A vertical ball screw raises the deck of a mobile robot. This part holds the screw's bearings in a fixed plate. Heights are from the plate's top face.

- Plate: aluminium, 12 mm thick, with a 42 mm bore and four 5.5 mm holes on a 54 mm circle. Below it there is free room 68 mm across.
- Bearings: two angular contact bearings, 12 × 32 × 10 mm, back to back. The top of the pair is at +4, set by the screw's shoulder.
- An 18 mm spacer below the bearings turns with the screw. A lock nut under it begins at −21.
- With the deck at its lowest, screw heads come down to +10.
- Load: up to 3,800 N downward; upward only if the deck jams on its lower stop.
- The screw must run square to the plate, and come out upward with its bearings.
- 400 a year.

The weight should press this part on to the plate, not hang on screws. So it has a flange on top and a spigot that drops through the bore. It is turned from C45 bar, with the bearing seat, its groove, the spigot and the flange's underside cut in one chucking, the last two from behind with a grooving tool. That keeps the screw square to the plate.

The flange is 65 mm wide and 8 mm high, 2 mm below the screw heads that come down over it. Four M5 × 20 screws from below pass the 12 mm plate and fill its 8 mm of thread. The 41.96 mm spigot centres it.

The bearings sit in a 32 mm bore on a shoulder at −16. The shoulder narrows to 27 mm, which clears the spacer and bears on the outer ring only: 3,800 N on 232 mm² is 16 MPa. A circlip groove at +4 holds the pair down if the deck jams. The spigot ends at −20, 1 mm above the lock nut, so the shoulder is 4 mm thick.

CAD program (OpenSCAD, mm):

```openscad
// Screw cartridge. Holds a pair of angular contact bearings under a DIN 472 circlip 32 x 1.2; its flange seats on z = 0.

$fn = 180;
eps = 0.01;

LEAD_IN = 0.5;
TOP_Z = 305;
PLATE_T = 12;
PLATE_Z = TOP_Z + PLATE_T;
SCREW_Z = 321;
SCREW_BEARING = [12, 32, 10];  // 7201, back to back
CARTRIDGE_D = 42;
CARTRIDGE_FLANGE = 65;
CARTRIDGE_FLANGE_T = 8;
CARTRIDGE_PCD = 54;
CARTRIDGE_Z = 297;

seat = SCREW_BEARING[1];
d = CARTRIDGE_D - 0.04;
low = CARTRIDGE_Z - PLATE_Z;
ring = SCREW_Z - PLATE_Z;
floor_z = ring - 2 * SCREW_BEARING[2];
top = CARTRIDGE_FLANGE_T;

// Point at a distance from a, on the way to b.
function toward(a, b, distance) = a + (b - a) / norm(b - a) * distance;

// Turns a half section about z from corners [diameter, z] or [diameter, z, chamfer].
module lathe(corners) {
    n = len(corners);
    spots = [for (c = corners) [c[0] / 2, c[1]]];
    outline = [
        for (k = [0 : n - 1])
            each len(corners[k]) == 2
                ? [spots[k]]
                : [for (j = [k + n - 1, k + 1]) toward(spots[k], spots[j % n], corners[k][2])]
    ];
    rotate_extrude()
        polygon(outline);
}

// Places its children evenly around a circle.
module circle_of(diameter, count, start = 0) {
    for (k = [0 : count - 1])
        rotate([0, 0, start + k * 360 / count])
            translate([diameter / 2, 0, 0])
                children();
}

difference() {
    lathe([
        [27, low, LEAD_IN],
        [d, low, LEAD_IN],
        [d, 0],
        [CARTRIDGE_FLANGE, 0, LEAD_IN],
        [CARTRIDGE_FLANGE, top, LEAD_IN],
        [seat, top, LEAD_IN],
        [seat, ring + 1.3],
        [33.7, ring + 1.3],
        [33.7, ring],
        [seat, ring],
        [seat, floor_z],
        [27, floor_z]
    ]);
    circle_of(CARTRIDGE_PCD, 4)
        translate([0, 0, -eps])
            cylinder(d = 5, h = top + 2 * eps);
}
```
